- Holds a silicone gasket under the lid of a steam autoclave and squeezes it evenly, so that no steam creeps past behind it.
- Datum: the lid's axis. Twelve M4 button-head screws, evenly spaced at radius 187 mm, pull the part up against steel sleeves 7 mm across and 2.5 mm high.
- Only the gasket's land is squeezed, from 3 to 2.5 mm. It starts at radius 191 mm and must be covered for at least 2.5 mm outward.
- The gasket's sealing lip hangs down from radius 194.8 mm and must stay free to move.
- The squeezed land pushes back with about 2 N per millimetre of circumference (an estimate, to be tested).
- Inside the chamber: steam at 135 °C, vacuum, saline splashes, 70% ethanol.
- One per machine, 300 a year. It comes off whenever the gasket is changed.

Between screws this ring is a beam 98 mm long, and if it sags the gasket loses its squeeze there. At 4 mm thick and 14 mm wide it gives 2 × 98⁴ / (384 × 200,000 × 75) = 0.03 mm, small beside the 0.5 mm of squeeze. At 2 mm thick it would give about 0.26 mm, half the squeeze.

The outside radius is 194 mm. That covers 3 mm of the land and stays 0.8 mm short of the lip. The inside radius is 180 mm, which puts the screws in the middle of the width, with 4.75 mm of metal on each side of their holes. The sleeves bear fully on it.

The holes are 4.5 mm, so twelve screws find their threads without forcing the ring.

It is flat and has no threads, so laser cutting from 4 mm sheet makes it in one step. I use 316L because saline can reach it and is hard to rinse out from under the lid.

The part in FreeCAD (millimetres):

```python
"""Clamp ring."""

import FreeCAD as App
import Part
from FreeCAD import Vector
from math import cos, radians, sin

CLEAR = 4.5
RING_SCREW_R = 187
RING_SCREWS = 12
RING_T = 4


def circle_of(d, count, start=0):
    return [(d / 2 * cos(radians(start + 360 * k / count)), d / 2 * sin(radians(start + 360 * k / count))) for k in range(count)]


def bore(shape, places, d, depth):
    """Holes in the given shape, reaching depth to both sides of each place."""
    return shape.cut([Part.makeCylinder(d / 2, 2 * depth, Vector(x, y, -depth)) for x, y in places])


ring = Part.makeCylinder(RING_SCREW_R + 7, RING_T, Vector(0, 0, -RING_T))
ring = bore(ring, [(0, 0)], 2 * (RING_SCREW_R - 7), RING_T + 1)
ring = bore(ring, circle_of(2 * RING_SCREW_R, RING_SCREWS), CLEAR, RING_T + 1)

result = ring
Part.show(result)
```
